A quadcopter's outrunner motor needs a shaft that joins its rotating bell and propeller, and runs in two 5 mm bore bearings. Heights are from the top of the upper bearing. The bearings fill 0 to -5 and -10.5 to -15.5 mm. The aluminium bell's hub has a 5.5 mm bore from 2 to 5.5 mm. The propeller, with a 5 mm bore, sits on the hub up to 13.5 mm, under an M5 lock nut that ends at 20.6 mm. From below, an M3 screw and washer hold the shaft against a 1 mm O-ring under the lower bearing.

It turns at up to 20,000 rpm, with 0.53 N m peak torque and 31 N of upward pull. Yearly need: 2,000.

Everything here depends on the bearing journal and the bell's seat being concentric, so both are turned and then ground after hardening. I use 420 stainless, which hardens and does not need plating.

The journal is 4.99 mm, a sliding fit in the bearings. A 6.8 mm collar, 2 mm high, separates the upper bearing's inner ring from the bell and sets the bell's height. Above it the seat is 5.53 mm, a press of 0.03 mm in the hub. Peak torque puts 0.53 / 0.00275 = 193 N round that seat. Because the seat is larger than the 5 mm propeller end, that end passes the hub freely before the press begins.

Where the journal and the seat meet the collar, sharp corners would give no room for the grinding wheel's edge. The wheel would leave a radius of 0.1 mm or more there, which can hold the bell off the collar. So each of the two corners has a relief groove, 0.5 mm wide and 0.1 mm deep, turned before hardening. The upper groove leaves the press 2.3 mm of full seat, about 40 mm2. At some 200 N/mm2 of pressure and a friction of 0.1 that holds 800 N, against the 193 N of peak torque.

The top stands 0.6 mm above the nut. The lower end stops 0.8 mm below its bearing, so the washer squeezes the 1 mm O-ring by 0.2 mm. An M3 thread, 7 mm deep, takes the screw.

The part in CadQuery (millimetres):

```python
"""Motor shaft. Its z = 0 is 18.5 mm below the top of the upper bearing, at the motor's foot."""

import math
import cadquery as cq

PILLAR_TOP = 18.5
BELL_ROOF = 20.5
BELL_TOP = 24
SHAFT_D = 5
SHAFT_FROM = 2.2
SHAFT_TO = 39.7
JOURNAL_D, COLLAR_D, BELL_HOLE, SHAFT_PRESS, SHAFT_TAP, SHAFT_CENTRE = 4.99, 6.8, 5.5, 0.03, 7, 1.8
LEAD_IN = 0.3
GROOVE_W, GROOVE_DEPTH = 0.5, 0.1  # reliefs for the grinding wheel's edge, on both sides of the collar


r, journal, seat, seat_top = SHAFT_D / 2, JOURNAL_D / 2, (BELL_HOLE + SHAFT_PRESS) / 2, BELL_TOP - 0.2
part = (
    cq.Workplane("XZ")
    .polyline([(0, SHAFT_FROM), (journal - LEAD_IN, SHAFT_FROM), (journal, SHAFT_FROM + LEAD_IN),
               (journal, PILLAR_TOP - GROOVE_W), (journal - GROOVE_DEPTH, PILLAR_TOP - GROOVE_W),
               (journal - GROOVE_DEPTH, PILLAR_TOP), (COLLAR_D / 2, PILLAR_TOP), (COLLAR_D / 2, BELL_ROOF),
               (seat - GROOVE_DEPTH, BELL_ROOF), (seat - GROOVE_DEPTH, BELL_ROOF + GROOVE_W), (seat, BELL_ROOF + GROOVE_W),
               (seat, seat_top - 0.5), (r, seat_top), (r, SHAFT_TO - 0.5), (r - 0.5, SHAFT_TO),
               (SHAFT_CENTRE / 2, SHAFT_TO), (0, SHAFT_TO - SHAFT_CENTRE / 2 / math.tan(math.radians(30)))])
    .close()
    .revolve(360, (0, 0, 0), (0, 1, 0))
)

# M3 for the retaining screw
floor = SHAFT_FROM + SHAFT_TAP + 1.5
tap = (
    cq.Workplane("XZ")
    .polyline([(0, SHAFT_FROM), (1.5, SHAFT_FROM), (1.5, SHAFT_FROM + SHAFT_TAP),
               (1.25, SHAFT_FROM + SHAFT_TAP), (1.25, floor), (0, floor + 0.75)])
    .close()
    .revolve(360, (0, 0, 0), (0, 1, 0))
)

result = part.cut(tap)
```
